Please design the piece that backs the station's earth connection on an outdoor breaker. There is one on each rear leg, left and right, so 600 a year.

Datum: the midpoint between the station lug's two bolts, which stand one above the other at the NEMA pitch of 44.45 mm and need 14.3 mm holes. The leg offers the free vertical edge of a 6 mm steel flange, 43 mm to the side of the bolts' line.

A tinned copper bar, 40 × 6 mm, comes down over the bolts' line, flat against the flange's rear plane, and ends 44 mm below the datum. It has an M12 bolt of its own 75 mm above the datum. The lug is bolted onto the bar's outer face, so 25 kA for 3 s passes from copper to copper. Your part has to keep that joint clamped and in place, through decades of rain.

This piece clamps the joint rather than carrying the fault current, so it needs strength and a face that stays sound without paint. Stainless 304 gives both and can be welded to the steel leg. The pad stays bare, since a coat under the bar would creep and loosen the bolts.

It is cut from 6 mm plate, the flange's own thickness. Butted against the flange's edge, it is flush on both sides. That also lets one shape serve both legs: turned over, it becomes the opposite hand.

The pad is 70 mm wide and 144.45 mm high. It backs the bar over its whole width, with 7 mm to spare at the outer edge, and down to its lower end. The holes lie 43 mm from the welded edge: two of 14.3 mm at 44.45 mm for the lug, and one of 13.5 mm, 75 mm above their middle, for the bar's M12 bolt. The last hole has 25 mm of plate above its centre.

The model, in CadQuery:

```python
"""Earth pad, y pointing up.

x = 0 is the middle of its width, so the datum between the lug's bolts lies at x = 8, y = 0, and the welded edge at x = -35.
"""

import cadquery as cq

CLEAR = {4: 4.5, 5: 5.5, 6: 6.6, 8: 9, 10: 11, 12: 13.5, 16: 17.5}
NEMA_PITCH, NEMA_HOLE = 44.45, 14.3  # NEMA CC 1 pads
CAB_HALF_W = 581
LEG_W = 60
LEG_T = 6
EARTH_PAD_W = 70
BOND_X = CAB_HALF_W + LEG_W + 43
BOND_UP = 75

x = BOND_X - CAB_HALF_W - LEG_W - EARTH_PAD_W / 2

result = (
    cq.Workplane("XY", origin=(0, -NEMA_PITCH, 0))
    .box(EARTH_PAD_W, NEMA_PITCH + BOND_UP + 25, LEG_T, centered=(True, False, False))
    .edges("|Z")
    .fillet(2)
    .faces(">Z")
    .workplane(origin=(x, 0, 0))
    .rarray(1, NEMA_PITCH, 1, 2)
    .hole(NEMA_HOLE)
    .faces(">Z")
    .workplane(origin=(x, BOND_UP, 0))
    .hole(CLEAR[12])
)
```
